A hot muffler, 104 mm in diameter and 290 mm long, lies across the front of a mower under a bent steel shield of 1.5 mm, which is open at both ends. This part closes an end. From the muffler's axis, the shield's inside lies 60.5 mm ahead and 64.5 mm above, joined by a shoulder rolled in two 45 degree bends of 36 mm radius; the shield ends 43 mm behind and 64 mm below. On the right only, a 32 mm tail pipe comes out sideways, 14 mm below the axis. The shield is pushed on from the front with its ends already in place. Heat must escape, and a hand must be kept off the can. We fit two per machine, 1,000 a year.

Nothing loads this plate but its own shaking, so it is 1.5 mm DC01 like the shield, cut by laser, welded inside it and coated with heat-resistant enamel.

Front and top follow the shield's inside, with the same 36 mm bends. Both ends run 20 mm past the shield's rear edge, to 63 mm behind the muffler's axis: the can reaches 52 mm, so past an edge at 43 mm a finger could touch it from the side. In the right end, a notch 38 mm wide runs in from the rear edge and ends round the tail pipe, leaving 3 mm ahead, above and below; behind the pipe it stays open for 47 mm. Because it is open to the rear, the whole shield slides on past the pipe.

Two groups of six 6 mm holes let hot air out near the front, low and high. One notched plate for both ends would save a part number, but it would not keep a hand off the can, whose end lies only 11 mm inside it. On the left, where there is no pipe, a finger could enter the whole notch; on the right, it could enter behind the pipe. So the left end is its own plate, with the same outline and air holes but no notch, and we make 500 of each a year. The right end has a cover of the same sheet and enamel, 62 mm high and 63 mm long, with a half-round of 19 mm radius in its front edge, which leaves 3 mm behind the pipe too. It is fixed over the notch from outside once the shield is on, by two 4.2 x 9.5 mm self-tapping screws in 3.5 mm holes in the plate, 30 mm behind the pipe's axis and 25 mm above and below it. Through two sheets of 1.5 mm the screws stand 6.5 mm inside, 4 mm short of the can. The cover must come off before the shield does.

The program draws all three pieces and gives the right end; PIECE picks another.

CAD program (FreeCAD, mm):

```python
"""Shield ends. They are welded inside the shield; the right one's notch passes the tail pipe, and a cover shuts it behind the pipe."""

import FreeCAD as App
import Part
from FreeCAD import Vector
from math import radians, sin, tan

GUARD_T = 1.5
MUFFLER_X = -438
MUFFLER_Z = 322
SHIELD_FRONT = -500
SHIELD_REAR = -395
SHIELD_BOTTOM = 258
SHIELD_TOP = 388
SHIELD_BEND = 36
SHIELD_SHOULDER = 27
SHIELD_PITCH = 11
END_REAR = -375  # 11 behind the can, which reaches past the shield's rear edge
COVER_SCREWS = [(30, -39), (30, 11)]  # from the muffler's axis
PIECE = "right end"  # or "left end", or "pipe cover"


def rounded(corners):
    """A face from corners (x, y) or (x, y, radius)."""
    points, ends, edges = [Vector(c[0], c[1], 0) for c in corners], [], []
    for k, point in enumerate(points):
        radius = corners[k][2] if len(corners[k]) > 2 else 0
        back = (points[k - 1] - point).normalize()
        ahead = (points[(k + 1) % len(points)] - point).normalize()
        half = back.getAngle(ahead) / 2
        middle = point + (back + ahead).normalize() * (radius * (1 / sin(half) - 1))
        ends.append((point + back * (radius / tan(half)), middle, point + ahead * (radius / tan(half))))
    for k, (start, middle, end) in enumerate(ends):
        edges.append(Part.makeLine(ends[k - 1][2], start))
        if len(corners[k]) > 2:
            edges.append(Part.Arc(start, middle, end).toShape())
    return Part.Face(Part.Wire(edges))


def plate(outline, thickness, holes=()):
    """A flat plate, half on each side of z = 0, with holes (x, y, d)."""
    part = outline.translated(Vector(0, 0, -thickness / 2)).extrude(Vector(0, 0, thickness))
    for x, y, d in holes:
        part = part.cut(Part.makeCylinder(d / 2, 2 * thickness, Vector(x, y, -thickness)))
    return part


SHIELD_LINE = [(x - MUFFLER_X, z - MUFFLER_Z) for x, z in (
    (SHIELD_REAR, SHIELD_TOP), (SHIELD_FRONT + SHIELD_SHOULDER, SHIELD_TOP), (SHIELD_FRONT, SHIELD_TOP - SHIELD_SHOULDER), (SHIELD_FRONT, SHIELD_BOTTOM))]

(_, top), (knee, _), (front, brow), (_, low) = SHIELD_LINE
rear = END_REAR - MUFFLER_X
mitre = GUARD_T * tan(radians(45 / 2))
outline = rounded([(rear, top - GUARD_T, 6), (knee + mitre, top - GUARD_T, SHIELD_BEND), (front + GUARD_T, brow - mitre, SHIELD_BEND), (front + GUARD_T, low), (rear, low, 6)])
vents = [(x + i * SHIELD_PITCH, y + j * SHIELD_PITCH, 6)
         for x, y in ((front + 22, low + 26), (front + 34, top - 34))
         for i in (-0.5, 0.5) for j in (-1, 0, 1)]

# the notch runs out past the rear edge
notch_end = rear + 10
notch = Part.Face(Part.Wire([
    Part.Arc(Vector(0, -14 + 19, 0), Vector(-19, -14, 0), Vector(0, -14 - 19, 0)).toShape(),
    Part.makeLine(Vector(0, -14 - 19, 0), Vector(notch_end, -14 - 19, 0)),
    Part.makeLine(Vector(notch_end, -14 - 19, 0), Vector(notch_end, -14 + 19, 0)),
    Part.makeLine(Vector(notch_end, -14 + 19, 0), Vector(0, -14 + 19, 0)),
]))

# it laps 12 over the plate above and below the notch
cover = rounded([(0, -45), (rear, -45, 6), (rear, 17, 6), (0, 17)])

pieces = {
    "left end": plate(outline, GUARD_T, vents),
    "right end": plate(outline, GUARD_T, vents + [(x, z, 3.5) for x, z in COVER_SCREWS]).cut(plate(notch, 2 * GUARD_T)),
    "pipe cover": plate(cover, GUARD_T, [(0, -14, 2 * 19)] + [(x, z, 4.8) for x, z in COVER_SCREWS]),
}
result = pieces[PIECE]
Part.show(result)
```
